- A clear cover for the turning camera on top of an indoor robot. It keeps dust and fingers out.
- Datum: pan axis, with z = 0 on the tray that it stands on.
- Camera: turns all round, tilts from 20 degrees down to 60 up about a point at z = 53, and sweeps within 85 mm of the point z = 6 on the axis. It films in 4K through the cover.
- Clamp: a screwed ring with a recess of radius 97.6, 1.6 mm deep over the tray, and above that a bore of radius 93. Foam lies under the recess from radius 93 to 97.
- Load: a hand leaning with 100 N; knocks from passing trolleys.
- 100 a year.

Knocks rule out brittle acrylic, so the cover is polycarbonate, formed from clear sheet. One open tool serves this number.

The camera's sweep of 85 mm sets the size. A sphere of 92 mm outside radius, centred on the same point at z = 6, leaves about 4 mm inside its wall at the foot and 6 mm at the crown. Below the sphere a short skirt, drafted 4 degrees, lets the dome leave its tool. At the ring it is 92.5 mm in radius, just inside the 93 mm bore.

The wall thins from 2.7 mm at the foot to 1 mm at the crown. At the foot it turns out into a flat lip of 97 mm radius, 1.6 mm thick, which fills the ring's recess and presses on the foam. The ring clamps it all round, so the clear part needs no holes where cracks could start.

Forming cannot give an even wall. The dome has 2.1 times the area of the flat sheet that it is drawn from, so 1.6 mm sheet would leave only 0.8 mm on average. It is therefore formed from 4 mm sheet, which leaves 1.9 mm on average, in a hollow tool that sets the outside; the camera clears even a wall of the full 4 mm by 3 mm. The crown stretches most and may keep only about 1 mm, so the hand's 100 N must be tested there. The lip hardly thins, and is milled from below to 1.6 mm to fit the recess.

The camera tilts 47 mm above the sphere's centre, so it looks through the wall at a slant. A thin wall keeps the shift small, and its taper turns the line of sight by less than 1 degree, but picture sharpness, like the 100 N load, has to be tested.

CAD program (FreeCAD, mm):

```python
"""Dome. Z is the pan axis; the tray that it stands on, z = 0 in the brief, is at z = 995 here."""

import math

import FreeCAD as App
import Part
from FreeCAD import Vector

TRAY_Z1 = 995
DOME_R, DOME_Z, DOME_T, DOME_LIP, DOME_DRAFT = 92, 1001, 1.6, 97, 4  # DOME_T is the lip's, milled from below
INNER_R, INNER_Z = 89.2, 1002.8  # the sphere inside; 4 mm sheet thins to 2.7 at the foot and 1 at the crown
UP = Vector(0, 0, 1)


def polar(r, angle):
    return r * math.cos(math.radians(angle)), r * math.sin(math.radians(angle))


def dome_side(r, centre, z):
    """A sphere on a short drafted skirt that ends at z: the crown's arc, and the skirt's top and foot."""
    x1, z1 = polar(r, DOME_DRAFT)
    x0 = x1 + (centre + z1 - z) * math.tan(math.radians(DOME_DRAFT))
    xm, zm = polar(r, 45)
    top = Vector(x1, 0, centre + z1)
    crown = Part.Arc(Vector(0, 0, centre + r), Vector(xm, 0, centre + zm), top).toShape()
    return crown, top, Vector(x0, 0, z)


def make_dome():
    lip_z = TRAY_Z1 + DOME_T
    outer_crown, outer_top, outer_foot = dome_side(DOME_R, DOME_Z, lip_z)
    inner_crown, inner_top, inner_foot = dome_side(INNER_R, INNER_Z, TRAY_Z1)
    rest = Part.makePolygon([
        outer_top,
        outer_foot,
        Vector(DOME_LIP, 0, lip_z),
        Vector(DOME_LIP, 0, TRAY_Z1),
        inner_foot,
        inner_top,
    ])
    axis = Part.makeLine(Vector(0, 0, INNER_Z + INNER_R), Vector(0, 0, DOME_Z + DOME_R))
    profile = Part.Face(Part.Wire([outer_crown, *rest.Edges, inner_crown, axis]))
    return profile.revolve(Vector(0, 0, 0), UP, 360)


result = make_dome()
Part.show(result)
```
